The battery of a quadcopter is strapped on top of a flat metal plate and must neither slide nor rub on screw heads. Please design the pad that it rests on. One pad goes along each long edge of the plate in each of two stretches, so four an aircraft and 60,000 a year.

Datum: the middle of the motor square, y along the plate. The plate is 35 mm wide. Screw heads, 5.7 mm across and 1.65 mm high, stand at (±16, -31), (±16, 31) and (±13, 92). That leaves the stretches y = -28 to 28 and 34 to 89. Keep the middle 14 mm of the width free for openings in the plate. Battery and payload press on the four pads with 78 N at full thrust. Expect sun, dust and 0 to 40 °C.

Grip and height settle this piece. Chloroprene rubber grips a battery's wrap and stands sun and weather. At 3 mm thick it lifts the battery 1.35 mm clear of the 1.65 mm screw heads.

The pad is 47 mm long, which fits both stretches with 8 mm or more to spare. It is 10 mm wide at most, so with its straight side on the plate's edge it ends 7.5 mm from the centre line, clear of the openings. The inner side has two waists, 7 mm wide.

Its area is about 390 mm². A quarter of 78 N gives 0.05 MPa, which hardly squeezes the rubber.

It is stamped from sheet and stuck down with adhesive. The outline is symmetrical end to end, so one shape serves both edges and both stretches.

The part in FreeCAD (millimetres):

```python
"""Battery pad. The origin is the middle of its straight side, on the plate's top face; x points inward from the plate's edge, y along it."""

import math
import FreeCAD as App
import Part
from FreeCAD import Vector

PAD_T = 3
PAD_HALF = [(0, 20, 2), (4, 23.5, 2), (9.7, 23.5, 2), (9.7, 18, 2), (7, 13, 3), (7, 8, 3), (10, 4, 3)]  # (inward from the edge, along, radius)


def y_mirror(corners):
    return [(x, -y, r) for x, y, r in reversed(corners)]


def outline(corners):
    """A face through corners (x, y, radius), each rounded to its radius."""
    points, bends = [Vector(x, y, 0) for x, y, _ in corners], []
    for k, (p, (_, _, r)) in enumerate(zip(points, corners)):
        back, on = (points[k - 1] - p).normalize(), (points[(k + 1) % len(points)] - p).normalize()
        half = back.getAngle(on) / 2
        reach = r / math.tan(half)
        bends.append((p + back * reach, p + (back + on).normalize() * (r / math.sin(half) - r), p + on * reach))
    edges = []
    for bend, after in zip(bends, bends[1:] + bends[:1]):
        edges.append(Part.Arc(*bend).toShape())
        edges.append(Part.LineSegment(bend[-1], after[0]).toShape())
    return Part.Face(Part.Wire(edges))


pad = outline([*PAD_HALF, *y_mirror(PAD_HALF)]).extrude(Vector(0, 0, PAD_T))

result = pad
Part.show(result)
```
